A fitting is wanted to join two round tubes at right angles in a drone's landing gear. Use the crossing of their axes as datum.

The leg, 25 mm in diameter, runs straight through. The cross-member is 16 mm in diameter and comes from one side; its end stops 13.5 mm from the leg's axis. Both tubes have 4.5 mm cross holes, square to the plane of the two axes: the leg's at the crossing, the cross-member's 27 mm from it. The tubes must slide in at assembly and come out for repair.

In a hard landing the cross-member pulls on the joint with 240 N along its own axis. Expect mud, knocks, sun and pesticide. The drone is short of weight to spare. Quantity: 1,600 a year.

At 1,600 a year a mould pays, and it gives a light, corrosion-free joint in one piece. I use 30% glass-filled nylon.

A ring, 31 mm outside and 36 mm long, surrounds the leg with about 3 mm of wall. A socket reaches 38 mm from the leg's axis, so it holds the cross-member over 24.5 mm. The bores start 0.1 mm over tube size and open outward at 0.6 degrees. That lets the tubes slide in and lets the mould's three slides draw: one for the socket and one for each half of the ring.

Round bosses give each M4 bolt a flat face on both sides. The bolt holes are drilled afterwards in a jig, so they match the tubes. At the socket, about 3.3 mm of nylon on each side carries the bolt: 240 / (2 × 4 × 3.3) = 9 MPa, low for this material.

CAD program (FreeCAD, mm):

```python
"""Brace tee."""

import math

import FreeCAD as App
import Part
from FreeCAD import Vector

SIDES = (-1, 1)
UP = Vector(0, 0, 1)
X, Y = Vector(1, 0, 0), Vector(0, 1, 0)
CLEAR = {3: 3.4, 4: 4.5, 5: 5.3, 6: 6.2}
LEG_D = 25
BRACE_D = 16
through, socket, ring, length, height, bolt = LEG_D, BRACE_D, 31, 36, 38, 27
TEE_WALL, TEE_BOSS, TEE_PLAY, CORE_DRAFT = 2.4, 10, 0.1, 0.6


def tan(degrees):
    return math.tan(math.radians(degrees))


def rod(at, along, d, length, draft=0):
    """A round boss or pocket, which narrows along its way by the draft angle."""
    if draft:
        return Part.makeCone(d / 2, d / 2 - length * tan(draft), length, at, along)
    return Part.makeCylinder(d / 2, length, at, along)


def cross_hole(d, z, size=CLEAR[4], along=Y):
    return rod(UP * z - along * (d / 2), along, size, d)


def tee_faces():
    """Height and half width of a tee's two bolt bosses."""
    return [(0, ring / 2 + 0.5), (bolt, socket / 2 + 3.5)]


def tee_cores():
    """What the mould's slides form: the socket, then the two halves of the ring's bore."""
    reach = 80
    cores = [rod(UP * (through * 0.36), UP, socket + TEE_PLAY, reach, -CORE_DRAFT)]
    for side in SIDES:
        cores.append(rod(Vector(0, 0, 0), X * side, through + TEE_PLAY, reach, -CORE_DRAFT))
    return cores


def tee_ends():
    """The block that trims the tee's ends, drafted both ways from the middle."""
    sections = []
    for y in (-ring, 0, ring):
        inset = abs(y) * tan(CORE_DRAFT)
        x, z = length / 2 - inset, height - inset
        sections.append(Part.makePolygon([
            Vector(-x, y, -z), Vector(x, y, -z), Vector(x, y, z), Vector(-x, y, z), Vector(-x, y, -z),
        ]))
    return Part.makeLoft(sections, True, True)


def tee_body():
    body = rod(X * -length, X, ring, 2 * length)
    body = body.fuse(rod(Vector(0, 0, 0), UP, socket + 2 * TEE_WALL + 0.6, height + 1))
    body = body.common(tee_ends())
    bosses = [
        rod(UP * z, Y * side, TEE_BOSS + 2, half, 3)
        for z, half in tee_faces()
        for side in SIDES
    ]
    return body.multiFuse(bosses).removeSplitter()


def tee_holes():
    return [cross_hole(2 * half, z) for z, half in tee_faces()]


fitting = tee_body()
for core in tee_cores():
    fitting = fitting.cut(core)
for hole in tee_holes():
    fitting = fitting.cut(hole)

result = fitting.removeSplitter()
Part.show(result)
```
